A small chime is played with a light yellow mallet, made as a stick with a ball head moulded over one end. This task is the stick.

The datum is the ball's centre, with the stick's axis running back from it.

- The head is polypropylene, 20 mm in diameter. It runs out toward the stick in a 45° cone that ends in a flat face 11 mm behind the centre, 6.3 mm across. Stick and head must meet flush there.
- The head needs about 4 mm of its own plastic over whatever the stick puts inside it, at the crown too.
- A 90 N pull along the axis mustn't part the two.
- The whole mallet may be 250 mm long at most.
- A child holds the far end, which must have no sharp edge.
- No rough spot from the stick's making may stay exposed on the finished mallet.
- Yearly need: 20,000.

Polypropylene, the head's own plastic, matches its colour and shrinkage. The stick is injection moulded in a two-plate mould parted along the axis, so every section is round.

Inside the head sits a 12 mm knob, which leaves 4 mm around it. Two grooves cut it into three ribs on a 4.5 mm core, so that no thick lump has to cool and the second shot can lock in. The grooves have 3° of draft and 0.6 mm rounds. At 90 N the core carries 90/15.9 = 5.7 MPa. The gate sits on a 4 mm flat at the knob's tip, where the head covers its scar.

Behind the head the stick flares at 45° to the 6.3 mm face, with a 2 mm blend at the neck against cracking. The shaft thickens from about 4.6 mm there to 6.5 mm at the rounded grip end, 210 mm behind the ball's centre. It is slender: about 1.5 N sideways at that end, with the head clamped, brings the neck to yield.

The model, in OpenSCAD:

```openscad
/* Mallet. The stick. Origin at the ball's centre; the shaft points to -x, and flares at 45 degrees into the head's shoulder. */

$fn = 96;

MALLET_LENGTH = 220;
BALL_D = 20;
GRIP_D = 6.5;
NECK_D = 4.5;
NECK_BLEND = 2;
SHOULDER = 11;  // the ball is too thick for one shot, and is moulded over the stick to this far behind its centre
// the stick's ribbed end fills the head and locks it on
KNOB_D = 12;
GROOVE_WIDTH = 2;
GROOVE_PITCH = 4.5;
RIB_ROUND = 0.6;
DRAFT = 3;
GATE_FLAT = 4;  // stick and head are each gated on a flat at the tip, so that no scar stands out of the round
eps = 0.1;

grip = BALL_D / 2 - MALLET_LENGTH + GRIP_D / 2;
apex = BALL_D / sqrt(2);
groove_depth = (KNOB_D - NECK_D) / 2;
groove_floor = GROOVE_WIDTH - 2 * groove_depth * tan(DRAFT);  // the groove has its full width at the knob's rim
flat_x = sqrt(pow(KNOB_D, 2) - pow(GATE_FLAT, 2)) / 2;

module shaft() {
    polygon([[grip, -GRIP_D / 2], [0, -NECK_D / 2], [0, NECK_D / 2], [grip, GRIP_D / 2]]);
    translate([grip, 0]) circle(d = GRIP_D);
}

module flared_shaft() {
    offset(r = -NECK_BLEND) offset(delta = NECK_BLEND) {
        shaft();
        polygon([[-apex, 0], [0, -apex], [0, apex]]);
    }
}

module groove() {
    polygon([
        [-groove_floor / 2, NECK_D / 2],
        [groove_floor / 2, NECK_D / 2],
        [GROOVE_WIDTH / 2, KNOB_D / 2],
        [-GROOVE_WIDTH / 2, KNOB_D / 2]
    ]);
}

module ribbed_end() {
    offset(r = RIB_ROUND) offset(delta = -RIB_ROUND)
    offset(r = -RIB_ROUND) offset(delta = RIB_ROUND)
    difference() {
        union() {
            shaft();
            circle(d = KNOB_D);
        }
        for (x = [-GROOVE_PITCH / 2, GROOVE_PITCH / 2])
            translate([x, 0]) groove();
    }
}

// only the half above the axis is revolved
module upper_half(from, to) {
    intersection() {
        children();
        translate([from, 0]) square([to - from, KNOB_D]);
    }
}

module profile() {
    upper_half(-MALLET_LENGTH, -SHOULDER) flared_shaft();
    upper_half(-SHOULDER - eps, flat_x) ribbed_end();
}

module stick() {
    rotate([0, 90, 0])
        rotate_extrude()
            mirror([1, -1]) profile();
}

stick();
```
